Hair is clamped between this part and a 19 mm barrel, in air of up to 130 °C. With heights from the hinge pin, which lies 14.5 mm off the barrel's axis, the barrel is exposed from 9 to 125 mm and has a row of 6.6 x 3.4 mm air slots facing the clamp, at 10.6 mm pitch from 19.5 mm up; a plastic lever, moulded on afterwards, can grip it between 12 and 19.5 mm from the barrel's axis, at 7 to 9 mm height, within a width of 15 mm. Shut, it should lie within 0.5 mm of the barrel and press 1 N at its end from a closing moment of 175 N mm, and it should bear a 70 N thumb acting 35 mm from the pin while hair holds it at mid length; the yearly need is 100,000.

A curved sheet follows the barrel and is stiff for its weight, so this is 1.2 mm stainless steel 301, half hard, blanked flat, formed, pierced and tumbled. The inner radius is 9.65 mm, 0.15 mm over the barrel's. The nose reaches 120 mm from the pin, where the spring presses 175 / 120 ≈ 1.5 N.

Ten slots match the barrel's in size and pitch and overlap them by 5.6 mm, so air reaches the clamped hair. The nose is rounded to slip under a lock.

At the root the sheet narrows to 13 mm and turns outward through 85°, round a 1.5 mm inner radius, into a tang. A 3 mm hole there lets the lever's plastic through.

The root's 70 N case calls for this steel. As a flat strip of aluminium 5052-H32 it would yield near 190 × 13 × 1.2² / 6 ≈ 593 N mm, reached at about 24 N on the thumb. With the hair 65 mm above the pin and the tang at 8 mm, 70 N less the spring brings (70 × 35 − 175) × 57 / 65 ≈ 2000 N mm. The full 15 mm of width would add only 15%, and aluminium would have to be 2.2 mm thick, too much for the lever's 2 mm of height. The half-hard steel yields near 760 × 13 × 1.2² / 6 ≈ 2370 N mm, about 2100 at 130 °C, so the root bears the 70 N with some 5% to spare when hot. The steel needs no anodising, but adds some 12 g to the 6 g of an aluminium blade, and it springs back more, so the forming tools must bend it further.

CAD program (FreeCAD, mm):

```python
"""Blade, of half-hard stainless steel 301, shut. Z runs up the barrel's axis; the hinge pin lies at x = -14.5, z = PIN_Z."""

from math import cos, radians, sin
import FreeCAD as App
import Part
from FreeCAD import Vector

SLOT_L = 6.6
SLOT_W = 3.4
SLOT_PITCH = 10.6
SLOTS = 10
PIN_Z = 47.5
BLADE_T, BLADE_R, BLADE_TOP, BLADE_NOSE = 1.2, 9.65, 167.2, 13
BLADE_SLOT_Z = 66
BLADE_SLOTS = [BLADE_SLOT_Z + SLOT_PITCH * i for i in range(SLOTS)]
BLADE_W, ROOT_W, TAPER_Z, ROOT_Z = 15.4, 13, 69.5, 57.8  # across its inner face
TANG_L, TANG_END, TANG_BEND, TANG_ANGLE = 9, 19.5, 1.5, 85  # as wide as the root, moulded into the lever
TANG_HOLE, TANG_HOLE_R = 3, 15.5


def blade_core():
    """The round body that the blade's inner face lies on: down the barrel, then outward under the tang."""
    bend = TANG_BEND + BLADE_T
    angle = radians(TANG_ANGLE)

    def on_bend(a):
        return Vector(BLADE_R + bend * (1 - cos(a)), 0, ROOT_Z - bend * sin(a))

    bend_start = Vector(BLADE_R, 0, ROOT_Z)
    bend_end = on_bend(angle)
    tip = bend_end + Vector(TANG_L * sin(angle), 0, -TANG_L * cos(angle))
    top = Part.makePolygon([Vector(0, 0, BLADE_TOP + 1), Vector(BLADE_R, 0, BLADE_TOP + 1), bend_start])
    arc = Part.Arc(bend_start, on_bend(angle / 2), bend_end).toShape()
    bottom = Part.makePolygon([
        bend_end,
        tip,
        Vector(tip.x, 0, PIN_Z - 1),
        Vector(0, 0, PIN_Z - 1),
        Vector(0, 0, BLADE_TOP + 1),
    ])
    profile = Part.Face(Part.Wire(top.Edges + [arc] + bottom.Edges))
    return profile.revolve(Vector(0, 0, 0), Vector(0, 0, 1), 360)


def nose_points(steps=16):
    """The nose's curve as (across, up), from one edge over the top to the other."""
    edge, nose, weight = BLADE_W / 2, BLADE_TOP - BLADE_NOSE, 1.1
    half = []
    for i in range(steps + 1):
        t = i / steps
        a, b, c = (1 - t) ** 2, 2 * weight * t * (1 - t), t**2
        total = a + b + c
        half.append((edge * (a + b) / total, (nose * a + BLADE_TOP * (b + c)) / total))
    return half + [(-y, z) for y, z in reversed(half[:-1])]


def blade_outline():
    """The outline of the blade's inner face, from the tang to the nose, as a block."""
    edge, nose = BLADE_W / 2, BLADE_TOP - BLADE_NOSE
    sides = Part.makePolygon([
        Vector(0, -edge, nose),
        Vector(0, -edge, TAPER_Z),
        Vector(0, -ROOT_W / 2, ROOT_Z),
        Vector(0, -ROOT_W / 2, PIN_Z),
        Vector(0, ROOT_W / 2, PIN_Z),
        Vector(0, ROOT_W / 2, ROOT_Z),
        Vector(0, edge, TAPER_Z),
        Vector(0, edge, nose),
    ])
    curve = Part.BSplineCurve()
    curve.interpolate(
        Points=[Vector(0, y, z) for y, z in nose_points()],
        InitialTangent=Vector(0, 0, 1),
        FinalTangent=Vector(0, 0, -1),
    )
    outline = Part.Face(Part.Wire(sides.Edges + [curve.toShape()]))
    return outline.extrude(Vector(-TANG_END, 0, 0))


def blade_shell():
    """The blade before it is pierced; its edges are square to the sheet."""
    body = blade_core().common(blade_outline())
    inner = [f for f in body.Faces if isinstance(f.Surface, (Part.Cylinder, Part.Toroid, Part.Cone))]
    inner_edges = [e for f in inner for e in f.Edges]
    skin = list(inner)
    for face in inner:
        outer = face.makeOffsetShape(BLADE_T, 1e-5, join=2).Faces[0]
        skin.append(outer)
        for edge in face.Edges:
            # the sheet runs on across an edge that two faces share
            if sum(edge.isSame(e) for e in inner_edges) > 1:
                continue
            middle = edge.valueAt((edge.FirstParameter + edge.LastParameter) / 2)
            across = face.normalAt(*face.Surface.parameter(middle)) * BLADE_T
            if isinstance(edge.Curve, Part.Line):
                a, b = [v.Point for v in edge.Vertexes]
                wall = Part.Face(Part.makePolygon([a, b, b + across, a + across, a]))
            else:
                target = Part.Vertex(middle + across)
                opposite = min(outer.Edges, key=lambda e: e.distToShape(target)[0])
                wall = Part.makeRuledSurface(edge, opposite)
            skin.extend(wall.Faces)
    sewn = Part.Compound(skin)
    sewn.sewShape(1e-4)
    return Part.makeSolid(sewn.Shells[0])


def slot(z):
    """A cutter for one upright slot, centred at height z."""
    r, h = SLOT_W / 2, (SLOT_L - SLOT_W) / 2
    a, b = Vector(0, r, z - h), Vector(0, r, z + h)
    c, d = Vector(0, -r, z + h), Vector(0, -r, z - h)
    wire = Part.Wire([
        Part.LineSegment(a, b).toShape(),
        Part.Arc(b, Vector(0, 0, z + h + r), c).toShape(),
        Part.LineSegment(c, d).toShape(),
        Part.Arc(d, Vector(0, 0, z - h - r), a).toShape(),
    ])
    return Part.Face(wire).extrude(Vector(-2 * BLADE_R, 0, 0))


slots = [slot(z) for z in BLADE_SLOTS]

# the lever's plastic runs through this hole
tang_hole = Part.makeCylinder(TANG_HOLE / 2, 2 * TANG_L, Vector(-TANG_HOLE_R, 0, ROOT_Z - TANG_L))

result = blade_shell().cut(slots).cut(tang_hole)
Part.show(result)
```
